- Fills the band between the upper and lower row of a two-by-two SFP+ block. It latches all four modules and shows two lamps for each port.
- Datum: the band's middle height, the block's middle, its mouth; y inward, mm.
- Band 6.8 high. Side walls, 0.25 thick, inner faces at x ±14.125, can spring apart; slots 3.2 wide at y 11, 18, 25, 32, at heights ±3.275.
- A middle wall, 0.25 thick, fills the band from y 2 inward.
- Connectors start at y 38.5; their light guides, 1.6 wide, end 0.2 behind a 0.25 face, at 2.3 and 4.8 either side of each port's middle (x ±7.125).
- Each module has a latch post 0.65 high, 2.5 behind the mouth, on the side toward the band. The module's bail pushes the catch away to release it.
- Goes in from the front, last of the upper parts. 8,000 a year.

Both rows latch toward the band, so one U of 0.25 mm nickel silver can serve all four ports: a face at the mouth and two plates running 37 mm back. It is pierced and folded in a progressive die.

A slot 0.45 mm wide lets the plates straddle the middle wall. Sixteen tabs reach 0.35 mm past the outside of the side walls. Their rear corners are ramped over 1.2 mm, so they spread the walls on the way in and then snap into the slots.

Each port has a tongue, 5.2 mm wide and rooted 15 mm back, for a soft spring. Its lip stands 0.3 mm into the port. The module's post passes a notch 0.8 mm deep in the face, rides over the lip and drops into a hole that starts 2.2 mm behind the mouth.

Eight triangles, 2.1 mm high, are cut in the face before the light guides. They point up and down in turn, to show whether a lamp belongs to the upper or the lower port.

The part in FreeCAD (millimetres):

```python
"""Cage separator. A U between the two rows, with the lamps' arrows in its face and a latch tongue for each port."""

import math

import FreeCAD as App
import Part
from FreeCAD import Vector

PRESS = 0.3
CAGE_T = 0.25
CAGE_R = 0.25
SFP_W = 14
BAND_H = 6.8
CAGE_W = 2 * SFP_W + 3 * CAGE_T
SFP_X = [s * (SFP_W + CAGE_T) / 2 for s in (-1, 1)]
PLATE_L = 37
TAB_W, TAB_Y, TAB_PLAY, TAB_OUT, TAB_RAMP = 3, (11, 18, 25, 32), 0.1, 0.35, 1.2
LEAF_ROOT, LEAF_GAP, LEAF_R = 15, 0.3, 0.5  # of the latch tongues
TONGUE_W, TONGUE_NOTCH, TONGUE_CATCH = 5.2, 0.8, 2.2  # an SFP's latch post stands 0.65 high, 2.5 behind the mouth
ARROW_X, ARROW = (2.3, 4.8), 2.1
SIDES = (-1, 1)


def block(x, y, z):
    """A box between two values on each axis."""
    size = [abs(b - a) for a, b in (x, y, z)]
    return Part.makeBox(*size, Vector(min(x), min(y), min(z)))


def about(size, middle=0):
    return middle - size / 2, middle + size / 2


def polygon(points):
    """A face from its corners."""
    corners = [Vector(*p) for p in points]
    return Part.Face(Part.makePolygon(corners + corners[:1]))


def extrude_both(face, reach):
    """A face extruded by "reach" to either side."""
    return face.translated(reach * -1).extrude(reach * 2)


def moved(shape, place):
    shape = shape.copy()
    shape.Placement = place.multiply(shape.Placement)
    return shape


def folded(points, t, r):
    """The section of a bent sheet, from its middle line."""
    line = [Vector(0, y, z) for y, z in points]
    along = [(b - a).normalize() for a, b in zip(line, line[1:])]
    across = [Vector(0, -d.z, d.y) for d in along]
    radius = r + t / 2

    bends = []
    for corner, d1, d2, n1, n2 in zip(line[1:], along, along[1:], across, across[1:]):
        turn = math.copysign(radius, d1.cross(d2).x)
        centre = corner - d1 * (radius * math.tan(d1.getAngle(d2) / 2)) + n1 * turn
        bends.append((centre, turn, (n1, (n1 + n2).normalize(), n2)))

    # out along one face of the sheet, back along the other
    start = end = line[0] + across[0] * (t / 2)
    section = []
    for centre, turn, normals in bends:
        a, m, b = [centre - n * (turn - t / 2) for n in normals]
        section += [Part.LineSegment(end, a), Part.Arc(a, m, b)]
        end = b
    for corner in (line[-1] + across[-1] * (t / 2), line[-1] - across[-1] * (t / 2)):
        section.append(Part.LineSegment(end, corner))
        end = corner
    for centre, turn, normals in reversed(bends):
        a, m, b = [centre - n * (turn + t / 2) for n in normals]
        section += [Part.LineSegment(end, b), Part.Arc(b, m, a)]
        end = a
    last = line[0] - across[0] * (t / 2)
    section += [Part.LineSegment(end, last), Part.LineSegment(last, start)]
    return Part.Face(Part.Wire([s.toShape() for s in section]))


def make_leaf(width, line):
    return extrude_both(folded(line, CAGE_T, LEAF_R), Vector(width / 2, 0, 0))


def leaves(body, places, width, front, line):
    """Springs of the cage, cut free as far as "front" and bent along a line; z points out of the sheet's middle."""
    leaf = make_leaf(width, line)
    gap = block(about(width + 2 * LEAF_GAP), (front, line[0][0]), about(CAGE_T))
    for place in places:
        body = body.cut(moved(gap, place)).fuse(moved(leaf, place))
    return body


t, half = CAGE_T, (BAND_H - CAGE_T) / 2
edge, tip = CAGE_W / 2 - t - 0.05, CAGE_W / 2 + TAB_OUT
ports = [
    App.Placement(Vector(x, 0, s * half), App.Rotation(Vector(0, 1, 0), 90 - s * 90)) for x in SFP_X for s in SIDES
]

separator = extrude_both(
    folded([(PLATE_L, half), (t / 2, half), (t / 2, -half), (PLATE_L, -half)], t, CAGE_R), Vector(edge, 0, 0)
)

# tabs, whose ramps spread the shell's sides on the way in
tab = extrude_both(
    polygon(
        [(-tip, 0), (tip, 0), (tip, TAB_W - TAB_RAMP), (edge, TAB_W), (-edge, TAB_W), (-tip, TAB_W - TAB_RAMP)]
    ),
    Vector(0, 0, t / 2),
)
for s in SIDES:
    for y in TAB_Y:
        separator = separator.fuse(tab.translated(Vector(0, y - TAB_W / 2, s * half)))
separator = separator.removeSplitter()

# the module's post passes through a notch and rides over the tongue's lip
notch = block(about(TONGUE_W + 2 * LEAF_GAP), (0, 1), (t / 2 - TONGUE_NOTCH, t))
for port in ports:
    separator = separator.cut(moved(notch, port))
separator = leaves(separator, ports, TONGUE_W, 0, [(LEAF_ROOT, 0), (7, 0), (1.7, PRESS), (0.8, -0.15)])

# straddles the divider
separator = separator.cut(block(about(t + 2 * TAB_PLAY), (2, 2 + PLATE_L), (-BAND_H, BAND_H)))
catch = extrude_both(
    polygon([(-1.55, 0), (1.55, 0), (1.55, 1.2), (0, 3.6), (-1.55, 1.2)]), Vector(0, 0, BAND_H)
)
for x in SFP_X:
    separator = separator.cut(catch.translated(Vector(x, TONGUE_CATCH, 0)))

arrow = polygon(
    [(-ARROW / 2, 0, -ARROW / 2), (ARROW / 2, 0, -ARROW / 2), (0, 0, ARROW / 2)]
).extrude(Vector(0, t, 0))
for s in SIDES:
    for i, dx in enumerate((-ARROW_X[1], -ARROW_X[0], ARROW_X[0], ARROW_X[1])):
        turned = arrow.rotated(Vector(0, 0, 0), Vector(0, 1, 0), 180 * (i % 2))
        separator = separator.cut(turned.translated(Vector(s * (SFP_X[1] + dx), 0, 0)))

result = separator.removeSplitter()
Part.show(result)
```
